One end of a crane winch's rope drum runs on a fixed 25 mm stub axle, and this part carries the bearing there. The bearing is a self-lubricating flanged bronze bush to ISO 4379, 30 mm outside, 18 mm long behind a flange of 38 mm. The axle's tip reaches 22 mm past the face on which that flange bears. The drum's side disc is 6 mm thick, and its outer surface lies 12 mm inboard of the same face; rope clamps on the disc begin 45 mm from the axis. Behind the disc, the drum tube has a 74 mm bore. The rope pulls with up to 8.1 kN, on its lowest layer. The joint to the disc is permanent. 60 a year.

The part is a plain thick ring, welded into the side disc, so I turn it from S355 bar. The 30 mm bore takes the bush as a press fit, and 0.8 mm chamfers lead it in. The weld runs round the bush's seat and can draw it in by more than the 0.021 mm that 30 H7 allows, so the bore is turned to 29.7 mm first and reamed to 30 H7 after welding; the program draws it finished. Pressure in the bush is low: 8.1 kN on 25 × 18 mm is 18 MPa. The outside is 56 mm, which gives a 13 mm wall round the bush, a full face for its 38 mm flange, and 17 mm of room to the rope clamps. It stands 12 mm out of the disc, which lets the clamps sit beside the drum without touching the frame. The disc then lies over the bush, 12 to 18 mm from the face, so the rope's pull passes straight into it. The bore goes right through the 40 mm length, so the axle's tip can't touch bottom.

CAD program (CadQuery, mm):

```python
"""Drum boss."""

import cadquery as cq

LEAD_IN = 0.8
BUSH_D = 30
DRUM_HUB_D = 56
DRUM_BOSS_L = 40


bore = BUSH_D
length = DRUM_BOSS_L

result = (
    cq.Workplane("XY")
    .circle(DRUM_HUB_D / 2)
    .circle(bore / 2)
    .extrude(-length)
    .faces("<Z or >Z")
    .edges()
    .chamfer(LEAD_IN)
)
```
